- Purpose: joins a horizontal support arm, which backs a swinging guard wall, to the end of a steel housing.
- Datum: centre of four M8 threads in the housing's flat end, at x = ±45 (horizontal) and z = ±47.
- The arm is a 60 x 40 mm box section with a 3 mm wall, 60 side horizontal, centred on x = -32, z = 0. It stands square to the housing.
- Room: the guard's folded edge is at x = -62, and the housing's rounded corner starts at x = 63.
- Load: 905 N m about the vertical, either way, from a person's push at the guard's far end.
- The guard must be lined up on site.
- Indoors, painted surroundings. 160 a year.

A flat plate does it: the arm is welded to one face and the other bolts to the housing. The width is fixed within 125 mm by the guard's fold and the rounded corner, so it is 120 mm. The arm overhangs it by 2 mm on the guard's side. It is 130 mm high, which puts the screws above and below the arm, where a key reaches them.

Thickness comes from the push. The far pair of screws pulls with 905 / 0.105 = 8.6 kN, 47 mm from the arm's edge. Across 130 mm, a 10 mm plate sees 187 MPa. At 8 mm it would see 292 MPa, beyond S235's yield. Pushed the other way, a plate that bears on its outer edge alone would see 247 MPa, so that case is to be tested.

The holes are 10 mm for M8, so the guard can shift 1 mm each way before tightening. Laser cutting gives the outline and holes; paint follows welding.

The part in CadQuery (millimetres):

```python
"""Partition foot. It is drawn lying flat: the origin is the brief's datum, y is the brief's z, and the side on z = 0 bolts to the housing."""

import cadquery as cq

CLEAR = {3: 3.4, 4: 4.5, 5: 5.5, 6: 6.6, 8: 9, 10: 11, 12: 13.5, 16: 17.5, 20: 22}
FOOT = (120, 130, 6)  # width, height and corner radius
FOOT_T = 10
SCREWS = (90, 94)


def make_partition_foot():
    width, height, radius = FOOT
    return (
        cq.Workplane("XY")
        .box(width, height, FOOT_T, centered=(True, True, False))
        .edges("|Z")
        .fillet(radius)
        .faces("<Z")
        .workplane(origin=(0, 0, 0))
        .rarray(*SCREWS, 2, 2)
        .hole(CLEAR[8] + 1)
    )


result = make_partition_foot()
```
